We need the removable half of a clamp that holds a welding torch. The torch has a round barrel, 35 mm across, and weighs under 2 kg. It carries up to 500 A at arc voltage, and the clamp must keep that voltage off the machine's frame.

The fixed half is already there: a flat face 64 mm wide and 30 mm long along the barrel, 0.5 mm short of the barrel's centre line, with a half-round seat. It has two M6 threads, one 24 mm to each side of the centre line, halfway along.

The torch must come out forwards after undoing the screws, and must not slip when a hose tugs at it. The place is warm and gets some spatter. Two per machine, 40 a year.

It must insulate, stand warmth and still take a tight screw, so I choose phenolic laminate. A thermoplastic could creep under the clamping force and let the torch slip.

The cap mirrors the fixed half: 64 mm wide and 30 mm long, with a 35 mm half-round seat. Its face also stops 0.5 mm short of the centre line. That leaves a 1 mm gap between the halves, so the screws squeeze the barrel and not the two faces.

The front is flat, 28 mm from the centre line, which leaves 10.5 mm of laminate over the barrel. The two 6.6 mm holes, 48 mm apart, pass M6 screws from the front. Between each hole and the seat, just over 3 mm remains at the thinnest place.

At 40 a year, milling from sheet and drilling in a jig is the sensible route; a mould would not pay.

The model, in CadQuery:

```python
"""Clamp cap."""

import cadquery as cq

CLEAR = {3: 3.4, 4: 4.5, 5: 5.5, 6: 6.6, 8: 9, 10: 11, 12: 13.5, 16: 17.5, 20: 22}  # ISO 273, medium

TORCH_D = 35
CLAMP_WIDTH, CLAMP_Y, CLAMP_GAP, CLAMP_CAP = 64, (-165, -135), 1, 28

high = CLAMP_Y[1] - CLAMP_Y[0]

torch = cq.Workplane("XY").circle(TORCH_D / 2).extrude(high)
clamp_holes = (
    cq.Workplane("XZ", origin=(0, 0, high / 2))
    .rarray(CLAMP_WIDTH - 16, 1, 2, 1)
    .circle(CLEAR[6] / 2)
    .extrude(-CLAMP_CAP)
)

cap = (
    cq.Workplane("XY", origin=(0, CLAMP_GAP / 2, 0))
    .box(CLAMP_WIDTH, CLAMP_CAP - CLAMP_GAP / 2, high, centered=(True, False, False))
    .cut(torch)
    .cut(clamp_holes)
)

result = cap
```
